- Seals the lid of a pressure cooker to its pot at 80 kPa and 117 °C, and comes out by hand for washing.
- Datum: pot's rim plane and axis.
- Pot: the rim is flat outside radius 106 mm and falls inward over a 6 mm radius to the bore of radius 100. Ears on its flange reach radius 113.
- Lid: skirt inside radius 113.5. The shoulder's underside is at height 14 and curves up inward, with a 6 mm radius, to a wall that starts at radius 101.6 and leans 10° inward as it rises. Lugs below reach in to radius 106.8, tops 3.3 below the rim. The lid can rise 0.3 mm.
- The skirt has one window, 33 mm wide, from height 1.5 to 12.5. If all else fails, the ring must give way there at about 200 kPa and never above 300.
- It must seal by itself before there is pressure.
- 200,000 a year, plus spares.

Steam should do the sealing, so the section is a C that opens inward. One lip rests under the lid's shoulder and the other on the pot's rounded rim. As drawn, each lip overlaps its face by about 1 mm, which makes the first seal; pressure then pushes them harder.

Silicone of 70 Shore A stands the heat. It is compression-moulded and stripped off its core. The outside is 0.3 mm larger in radius than the skirt, so the ring stays put when the lid is lifted.

The back has to bridge the window at 80 kPa but not at 200. A rib 2.8 mm thick between the lips stiffens it there. The lower lip's root lies above the window's sill, so it can move outward without catching. Two grooves, 1.5 mm wide, even out the wall. A heel over the pot's ears limits how far an opened lid can sink. The release pressure must be proved on first mouldings.

The part in CadQuery (millimetres):

```python
"""Sealing ring. 70 Shore A; each lip is drawn about 1 into its face. The back bulges 2 into the window at 80 kPa, and at about 200 kPa
the lower lip, whose root clears the window's sill, leaves the rim. The heel keeps an open lid from sinking."""

import cadquery as cq

sheet = 3
lid_r = 116.5
shoulder_z = 17
skirt_r = lid_r - sheet
ring_grip, ring_throat, ring_heel, ring_root_z = 0.3, 106.3, 2.4, 3.4
ring_groove_r, ring_groove_w, ring_web_z, ring_web = 110.3, 1.5, 8.2, 3.6
ring_rib_r, ring_rib_t = 99.5, 2.8

roof, back = shoulder_z - sheet, skirt_r + ring_grip
section = (
    cq.Sketch()
    .polygon([(back, ring_heel + 1), (back, roof - 2), (112.5, roof - 0.2), (108, roof - 0.1), (104, roof + 2.2), (103, roof + 0.2),
              (ring_throat, 10.8), (ring_throat, 5.5), (101.7, -0.3), (103.2, -2.1), (108, ring_root_z), (112, ring_heel),
              (back, ring_heel + 1)])
    .push([((ring_rib_r + ring_groove_r) / 2, ring_web_z)])
    .rect(ring_groove_r - ring_rib_r, ring_rib_t)  # the rib stiffens the ring across the window
    .reset()
    .push([(ring_groove_r, ring_web_z - ring_web / 2 - 5), (ring_groove_r, ring_web_z + ring_web / 2 + 5)])
    .rect(ring_groove_w, 10, mode="s")  # the grooves even out the wall
    .reset()
    .clean()
    .vertices()
    .fillet(0.6)
    .reset()
)

result = cq.Workplane("XZ").placeSketch(section).revolve(360, (0, 0, 0), (0, 1, 0))
```
